At the foot of a fork's damper, this piece closes the cartridge tube, carries the fixed valve and holds the seat of an adjusting needle. Datum: its underside.

- It stands in a pocket 1.5 mm deep, a rectangle of 26.4 × 19.2 mm with corners of 4.8 mm radius, which must stop it turning. An M14 × 1 bolt from below pulls it down and reaches 12 mm up.
- The cartridge tube, 25.4 mm outside, rests on it 7.5 mm up. It has an M22 × 1 thread inside, a sealing bore of 20 mm from 27.5 mm up, and outlet holes at 22.5 mm.
- The valve stack has 6 mm bores, is 15.9 mm high and needs a 5.2 mm M6 nut on top. Its sealing ring sits 5.9 mm above the stack's foot.
- The needle is 4 mm thick with a conical tip. The cone's 2.5 mm diameter moves between 21.5 and 22.5 mm up.
- At full travel the moving valve comes down to 51.5 mm.
- The coil presses down with 920 N through the tube. Oil.
- 4,000 a year.

Every feature but two lies on one axis, so I turn it from 7075-T6 bar, then mill the flats and drill one cross hole.

The foot is 26 mm round with flats 19 mm apart and 4.5 mm high. The pocket holds the lowest 1.5 mm, and the rest is left for a spanner when the tube is screwed on. The M14 thread runs 13.5 mm deep, past the bolt's end.

The valve stack stands on a 12 mm shoulder at 24.5 mm. Its sealing ring then sits at 30.4 mm, inside the tube's sealing bore, with the outlet holes below the valve. The M6 post is 22 mm long, enough for the 15.9 mm stack and its nut, and ends 5 mm short of the moving valve.

A 2.5 mm bore runs down the post. Its lower edge, at 22.5 mm, is the needle's seat. Oil that passes the needle enters a 5.5 mm bore around it and leaves through the 2.5 mm cross hole.

The model, in FreeCAD:

```python
"""Valve base."""

import FreeCAD as App
import Part
from FreeCAD import Vector

CARTRIDGE_THREAD = 22
FOOT_D, FOOT_FLATS, FOOT_FLATS_H, BASE_H, BASE_SEAT_Z, VALVE_Z = 26, 19, 4.5, 7.5, 22.5, 24.5
BOLT_D = 14
VALVE_POST = 22
GUIDE_IN = 10
POST_BORE = 2.5

FOOT_TAP = 13.5
GUIDE_Z = BASE_H + GUIDE_IN
TOP_Z = VALVE_Z + VALVE_POST

# Corners (diameter, height) of the turned outlines, from the foot upward
BASE = [
    (FOOT_D - 0.6, 0),
    (FOOT_D, 0.3),
    (FOOT_D, BASE_H - 0.3),
    (FOOT_D - 0.6, BASE_H),
    (CARTRIDGE_THREAD - 1.5, BASE_H),  # thread relief
    (CARTRIDGE_THREAD - 1.5, BASE_H + 2),
    (CARTRIDGE_THREAD, BASE_H + 2),
    (CARTRIDGE_THREAD, GUIDE_Z - 0.7),
    (CARTRIDGE_THREAD - 1.4, GUIDE_Z),
    (12, GUIDE_Z),
    (12, VALVE_Z - 0.3),
    (11.4, VALVE_Z),
    (6, VALVE_Z),
    (6, TOP_Z - 0.6),
    (4.8, TOP_Z),
]
BASE_IN = [
    (BOLT_D, 0),
    (BOLT_D, FOOT_TAP),
    (BOLT_D - 1, FOOT_TAP),
    (BOLT_D - 1, FOOT_TAP + 1.5),
    (5.5, FOOT_TAP + 1.5),
    (5.5, BASE_SEAT_Z),
    (POST_BORE, BASE_SEAT_Z),
    (POST_BORE, TOP_Z),
]

points = [Vector(d / 2, 0, z) for d, z in BASE + BASE_IN[::-1]]
profile = Part.Face(Part.makePolygon(points + points[:1]))
body = profile.revolve(Vector(0, 0, 0), Vector(0, 0, 1), 360)

# Bleed hole across the base
bleed = Part.makeCylinder(
    POST_BORE / 2, 2 * FOOT_D, Vector(-FOOT_D, 0, BASE_SEAT_Z - 2.5), Vector(1, 0, 0)
)

# Wrench flats on the foot
flats = [
    Part.makeBox(FOOT_D, 6, FOOT_FLATS_H, Vector(-FOOT_D / 2, y, 0))
    for y in (-FOOT_FLATS / 2 - 6, FOOT_FLATS / 2)
]

result = body.cut(bleed).cut(flats[0]).cut(flats[1])
Part.show(result)
```
